A pack of weights under a field robot's bumper keeps its front wheels down, and this one closes the pack on each side and must add at least 2.7 kg; 160 are needed a year. From the front plate's face, the centreline and the ground, it lies against a neighbour 82.5 mm out and hangs on two M10 rods at 40 mm forward, 270 high and 90 forward, 200 high, which end 120 mm out and still need a washer and lock nut, 13.4 mm together. The tyre's inner edge, 104 mm out, comes within 3 mm of the front plate's plane and its crown, 158 mm out, stands 5 mm past it, the bumper's flange hangs down to 278 mm at 102 mm forward with the bumper's underside 314 mm high just behind it, a contact strip at 138 mm must touch obstacles 10 mm before this weight does, and a lidar scans at 110 mm height.

The part is only mass in a tight space, so it is plain S235 plate, laser-cut, with two 12 mm holes drilled for the rods.

The rods leave 120 − 82.5 − 13.4 = 24 mm, and 20 mm plate fits with thread to spare. The back edge stands 15 mm off the front plate, which keeps it 18 mm from the tyre. The front edge ends at 128 mm, 10 mm behind the contact strip. A step at 98 mm forward and 272 mm high passes 4 mm behind the bumper's flange and 6 mm under it. The bottom at 125 mm stays 15 mm over the lidar's scan.

A 20 mm chamfer takes off the lower front corner, which would meet a bank of soil first. What remains is about 18,900 mm² × 20 mm, or 3.0 kg.

CAD program (CadQuery, mm):

```python
"""End weight, drawn lying flat: x runs forward from the front plate's face, y up from the ground, and z sideways from the plate's own middle, 92.5 off the centreline."""

import cadquery as cq

HOOD_TIP = (128, 467)
END_WEIGHT_T, TYRE_ROOM = 20, 15  # the end weights stand off the front plate, clear of the tyres
WEIGHT_REACH, WEIGHT_Z, WEIGHT_CHAMFER, WEIGHT_HOLE = HOOD_TIP[0], (125, 305), 20, 12  # the reach is that of the hood over the camera, 10 behind the contact strip
WEIGHT_STEP = (98, 272)  # behind and under the bumper's flange
WEIGHT_RODS = [(40, 270), (90, 200)]

(low, high), (step_x, step_z) = WEIGHT_Z, WEIGHT_STEP

result = (
    cq.Workplane("XY")
    .polyline([
        (TYRE_ROOM, high),
        (TYRE_ROOM, low),
        (WEIGHT_REACH - WEIGHT_CHAMFER, low),
        (WEIGHT_REACH, low + WEIGHT_CHAMFER),
        (WEIGHT_REACH, step_z),
        (step_x, step_z),
        (step_x, high),
    ])
    .close()
    .extrude(END_WEIGHT_T / 2, both=True)
    .edges("|Z").filter(lambda e: e.Center().y < low + WEIGHT_CHAMFER + 1).fillet(12)
    .edges("|Z").filter(lambda e: e.Center().y > step_z - 1).fillet(6)
    .faces(">Z").workplane(origin=(0, 0, 0))
    .pushPoints(WEIGHT_RODS)
    .hole(WEIGHT_HOLE)
)
```
